One person must be able to draw a delivery robot's battery out through the back. Design the carrier it rides in. Lengths count forward from the rear face of the chassis cross wall, heights from the level plates it slides on.
- Battery: 220 x 320 x 112 mm, 10.8 kg, its middle at 200 mm. Foam pads, 4 mm thick when squeezed, stand beside it from 8 to 36 mm high.
- Two hold-down straps need M5 studs 38 mm either side of the middle, 183 mm before and behind the battery's middle.
- The opening in the cross wall is 236 mm wide. M4 nuts sit in that wall 130 mm either side, 14 mm up.
- Two fixed pegs stand at 385 mm, 85 mm either side: shoulder 7 mm across and 2.5 mm high, head 11 mm.
- A circuit board begins at 408 mm.
- The outer opening is 284 mm wide.
- 200 a year.

A shallow tray does this, laser-cut and folded from 2 mm 5052 aluminium, which keeps the lifted weight down and can stay bare. It is 232 mm wide, leaving 2 mm each side in the opening. Inside, 228 mm holds the battery and its pads. The side walls are 38 mm high, enough to back the pads.

The front needs no screws. Two open slots, 7.5 mm wide with a flared mouth, slide under the peg heads, which hold the nose down with 0.5 mm of play. The slots run 3.5 mm past the pegs, so the rear lip seats first.

That lip is 280 mm wide. It overlaps the cross wall on both sides, passes the outer opening, and takes two M4 screws from behind. The rear wall is only 24 mm high. The corners stay open, so nothing has to be welded. Four 5 mm holes take the pressed-in strap studs.

The model, in CadQuery:

```python
"""Drawer. Its nose slides under two pegs, and its lip is screwed to the chassis cross wall.

y runs to the rear, and the rear face of that wall lies at y = 420; z = 0 is the top of the plates.
"""

import cadquery as cq

SIDES = (1, -1)  # left, right
CLEAR = {3: 3.4, 4: 4.5, 5: 5.5, 6: 6.6, 8: 9}
PLATE_Z = 103
PLATE_T = 3
PLATE_TOP = PLATE_Z + PLATE_T
MEMBER_T = 2
CROSS_REAR = 418
DRAWER_T = 2
DRAWER_HALF = 116
DRAWER_H = 38
DRAWER_FRONT = 22
DRAWER_LIP_HALF, DRAWER_LIP_H, DRAWER_SCREW_X, DRAWER_SCREW_Z = 140, 24, 130, 120
PEG_X = 85
PEG_Y = 35
PEG_D = 7
BATTERY_Y = 220
STRAP_X = 38
STRAP_STUD_Y = 183


def block(x0, x1, y0, y1, z0, z1):
    return cq.Workplane("XY", origin=(x0, y0, z0)).box(x1 - x0, y1 - y0, z1 - z0, centered=False)


PEG_HOLES = [(s * PEG_X, PEG_Y) for s in SIDES]

t, back, floor_half = DRAWER_T, CROSS_REAR + MEMBER_T + DRAWER_T, DRAWER_HALF - 2 * DRAWER_T

# floor and side walls
side_end = back - 4 * t
inside = (
    block(-DRAWER_HALF + t, DRAWER_HALF - t, DRAWER_FRONT, side_end, t, DRAWER_H)
    .edges("|Y and <Z")
    .fillet(t)
)
tray = (
    block(-DRAWER_HALF, DRAWER_HALF, DRAWER_FRONT, side_end, 0, DRAWER_H)
    .edges("|Y and <Z")
    .fillet(2 * t)
    .cut(inside)
)

# rear wall, folded up from the floor
inside = (
    block(-floor_half, floor_half, BATTERY_Y, back - t, t, DRAWER_LIP_H)
    .edges("|X and >Y and <Z")
    .fillet(t)
)
rear = (
    block(-floor_half, floor_half, BATTERY_Y, back, 0, DRAWER_LIP_H)
    .edges("|X and >Y and <Z")
    .fillet(2 * t)
    .cut(inside)
)

lip = block(-DRAWER_LIP_HALF, DRAWER_LIP_HALF, back - t, back, 3 * t, DRAWER_LIP_H)

screw_holes = (
    cq.Workplane("XZ", origin=(0, back, DRAWER_SCREW_Z - PLATE_TOP))
    .pushPoints([(s * DRAWER_SCREW_X, 0) for s in SIDES])
    .circle(CLEAR[4] / 2)
    .extrude(8, both=True)
)

nose = cq.Workplane("XY").pushPoints([(x, DRAWER_FRONT) for x, _ in PEG_HOLES])
peg_slots = nose.slot2D(2 * (PEG_Y - DRAWER_FRONT + PEG_D), PEG_D + 0.5, 90).extrude(t)
lead_ins = nose.polygon(4, 2 * (PEG_D + 2)).extrude(t)  # lead-in

strap_holes = (
    cq.Workplane("XY", origin=(0, BATTERY_Y, 0))
    .rarray(2 * STRAP_X, 2 * STRAP_STUD_Y, 2, 2)
    .circle(5 / 2)
    .extrude(8, both=True)
)

result = (
    tray.union(rear)
    .union(lip)
    .cut(screw_holes)
    .cut(peg_slots)
    .cut(lead_ins)
    .cut(strap_holes)
)
```
